Rain and grit must be kept out where each arm of a six-armed drone leaves the plastic shell round its hub; 900 of these seals are needed a year. Measured along the arm's axis from the aircraft's centre, a 40 mm round tube passes through a 46 mm hole in a 1.5 mm wall, whose outer face crosses the axis at 159.6 mm and leans outward by 3° toward the top. A cover's edge hangs 27 mm above the axis between 166 and 170 mm, a mast clamp may sit on the tube from 196 mm, and the seal must stay put outdoors while the rotors shake the tube at 50 Hz.

The seal has to hold on a smooth tube and fill a hole that isn't quite square to it, so I mould it in EPDM, which stands up to weather and ozone. The bore is 39.1 mm, and its 0.9 mm of stretch grips the tube. The spigot is 45.6 mm across and slips into the hole; on the tube it swells enough to close the gap.

Because of the lean, the hole's edge wanders 46 x tan 3° = 2.4 mm along the arm. With the 1.5 mm wall that makes 3.9 mm, so the spigot is 6 mm long. A 53 mm shoulder overlaps the hole by 3.5 mm all round and passes under the cover's edge.

Outward, a ring-shaped groove parts a 1.7 mm lip from the outer skirt, so the lip can follow the tube by itself. The skirt tapers to 51 mm, and both ends of the bore are chamfered for pushing on.

The model, in CadQuery:

```python
"""Collar. Its lip grips the tube, and its spigot fills the shell's hole.

z runs outward along the arm's axis; z = 0 is the shoulder, 161 mm from the aircraft's centre.
"""

import cadquery as cq

LEAD_IN = 0.5
SHELL_HOLE = 46
COLLAR_SPIGOT = 6
COLLAR_LENGTH = 15
COLLAR_D, COLLAR_NOSE_D, COLLAR_BORE, COLLAR_WALL = 53, 51, 39.1, 1.7

bore, lip, spigot = COLLAR_BORE / 2, COLLAR_BORE / 2 + COLLAR_WALL, SHELL_HOLE / 2 - 0.2
collar = (
    cq.Workplane("XZ")
    .polyline([
        (bore + LEAD_IN, -COLLAR_SPIGOT), (spigot - LEAD_IN, -COLLAR_SPIGOT), (spigot, 1 - COLLAR_SPIGOT), (spigot, 0), (COLLAR_D / 2, 0),
        (COLLAR_NOSE_D / 2, COLLAR_LENGTH), (COLLAR_NOSE_D / 2 - COLLAR_WALL, COLLAR_LENGTH), (COLLAR_NOSE_D / 2 - COLLAR_WALL - 0.2, 5),
        (lip + 0.2, 5), (lip, COLLAR_LENGTH - 3), (bore + LEAD_IN, COLLAR_LENGTH - 3), (bore, COLLAR_LENGTH - 4), (bore, 1 - COLLAR_SPIGOT),
    ])
    .close()
    .revolve(360, (0, 0, 0), (0, 1, 0))
    .faces(">Z").edges().fillet(0.6)
)

result = collar
```
